We need the outer skin for the top and right side of a benchtop oven's cabinet, 400 a year. Measure from the cabinet's centreline, its front face and the bench.
- Front plate: 354 mm wide, top at 405, flanges 20 deep; 2.8 mm pilot at 167 right, height 228.
- Base: 354 wide, underside at 17; 2.6 mm pilots at 167 right, 30, 178 and 326 back.
- Left partition: inner face at 177 left; 4.2 mm holes at height 395, 80 and 276 back.
- Back panel: inner face 355 back; 4.2 mm holes at 167 right, heights 61, 211 and 361, and on the centreline at 395.
- Door strike plate on the right side: four M4 screws, 48.5 and 73.5 back, heights 219 and 237. The door pulls it forward with up to 70 N.
- Earth lead: the oven runs on 115 V mains, and the lead's ring goes on an M4 weld stud inside the right wall, 300 back, height 55.

All other screws are 3.5 mm tapping screws. Indoors, wiped with alcohol.

One sheet can cover both sides, which leaves no joint along the top right edge. I laser-cut it from 1 mm DC01, fold it and powder-coat it. The right wall turns 20 mm under the base, and flanges at the rear give the back panel something to screw into. A lip 18 mm deep runs down inside the partition.

Where the screws enter this part, it has 2.6 mm pilots; where they pass through into base and front plate, 4.2 mm clearance holes. The left lip starts 21 mm back, so it clears the front plate's flange.

The strike's pull arrives near the free front edge of a thin wall. There I fold a tab 40 mm high round onto the front plate and screw it at height 228, which ties the two together at the latch. Four 5.4 mm holes take M4 clinch nuts, since 1 mm of sheet is too thin to tap.

The earth stud needs no hole and is not in the model. It must be welded to the inside of the right wall before coating, with its thread and flange masked, because screws through painted sheet are no dependable earth.

The model, in FreeCAD:

```python
"""Wrap."""

import FreeCAD as App
import Part
from FreeCAD import Vector

SKIN = 1
HALF, DEPTH, BOTTOM, TOP = 178, 356, 17, 406
INSIDE, REAR = HALF - SKIN, DEPTH - SKIN
FLANGE, SCREW_LINE = 20, 11
CLINCH_M4 = 5.4
CLEAR_TAPPING = 4.2
PILOT = 2.6
AXIS_Z = 228
STRIKE_T = 2
X, Y, Z = Vector(1, 0, 0), Vector(0, 1, 0), Vector(0, 0, 1)
XY, XZ, YZ = (X, Y, Z), (X, Z, Y), (Y, Z, X)  # across, up, along the fold
FRONT, BACK, LEFT, RIGHT, DOWN = Y * -1, Y, X * -1, X, Z * -1
LATCH = Vector(HALF, -19, AXIS_Z)
STRIKE_HOLES = [(80 + x, y) for x in (-12.5, 12.5) for y in (-9, 9)]
STRIKE_SCREWS = [(LATCH + Vector(STRIKE_T, x, y), RIGHT) for x, y in STRIKE_HOLES]
BACK_SCREWS = [(Vector(x, DEPTH, z), BACK) for xs, zs in [((SCREW_LINE - HALF, HALF - SCREW_LINE), (61, 211, 361)), ((0,), (BOTTOM + SCREW_LINE, TOP - SCREW_LINE))]
               for x in xs for z in zs]
SIDE_SCREWS = [(Vector(-HALF, y, z), LEFT) for y in (80, 276) for z in (BOTTOM + SCREW_LINE, TOP - SCREW_LINE)]
WRAP_SCREWS = [(Vector(HALF - SCREW_LINE, y, BOTTOM - SKIN), DOWN) for y in (30, 178, 326)]
FRONT_SCREWS = [(Vector(HALF - SCREW_LINE, -SKIN, AXIS_Z), FRONT), *[(Vector(-HALF, SCREW_LINE, z), LEFT) for z in (160, 210, 380)]]


def bent(points, r):
    """Edges along the points, with the square corners rounded to r."""
    edges, start = [], points[0]
    for before, p, after in zip(points, points[1:], points[2:]):
        a = p + (before - p).normalize() * r
        b = p + (after - p).normalize() * r
        centre = a + b - p
        middle = centre + (p - centre).normalize() * r
        edges += [Part.LineSegment(start, a).toShape(), Part.Arc(a, middle, b).toShape()]
        start = b
    return edges + [Part.LineSegment(start, points[-1]).toShape()]


def fold(plane, path, start, end, t=SKIN):
    """Folded sheet from start to end across the plane; the metal lies to the left of the path, which turns left."""
    u, v, along = plane
    corners = [u * a + v * b + along * start for a, b in path]
    ways = [(b - a).normalize() for a, b in zip(corners, corners[1:])]
    left = [v * w.dot(u) - u * w.dot(v) for w in ways]
    inner = [p + (m + n) * (t / (1 + m.dot(n))) for p, m, n in zip(corners, left[:1] + left, left + left[-1:])]
    edges = bent(corners, 2 * t)
    edges.append(Part.LineSegment(corners[-1], inner[-1]).toShape())
    edges += bent(inner[::-1], t)
    edges.append(Part.LineSegment(inner[0], corners[0]).toShape())
    return Part.Face(Part.Wire(edges)).extrude(along * (end - start))


def pierce(places, d):
    """Holes through the sheet at these places."""
    return [Part.makeCylinder(d / 2, 11, p - out * 9, out) for p, out in places]


wrap = fold(XZ, [(HALF - FLANGE, BOTTOM - SKIN), (HALF, BOTTOM - SKIN), (HALF, TOP), (2 * SKIN - INSIDE, TOP)], 0, REAR - 2 * SKIN)
wrap = wrap.multiFuse([
    fold(XZ, [(0, TOP), (-INSIDE, TOP), (-INSIDE, TOP - FLANGE + 2)], FLANGE + 1, REAR - 2 * SKIN),
    fold(YZ, [(REAR, TOP - FLANGE), (REAR, TOP), (0, TOP)], FLANGE - INSIDE, INSIDE - FLANGE),
    fold(XY, [(HALF, 0), (HALF, REAR), (HALF - FLANGE, REAR)], BOTTOM + SKIN, TOP - 2 * SKIN),
]).removeSplitter()

# a tab under the strike plate holds the front plate
wrap = wrap.cut(Part.makeBox(2 * SKIN, 2 * SKIN, 2 * FLANGE + 2 * SKIN, Vector(HALF - SKIN, -SKIN, AXIS_Z - FLANGE - SKIN)))
tab = fold(XY, [(HALF - FLANGE, -SKIN), (HALF, -SKIN), (HALF, FLANGE)], AXIS_Z - FLANGE, AXIS_Z + FLANGE)
wrap = wrap.fuse(tab).removeSplitter()

wrap = wrap.cut(pierce(BACK_SCREWS + SIDE_SCREWS, PILOT))
wrap = wrap.cut(pierce(WRAP_SCREWS + FRONT_SCREWS, CLEAR_TAPPING))
wrap = wrap.cut(pierce(STRIKE_SCREWS, CLINCH_M4))

result = wrap
Part.show(result)
```
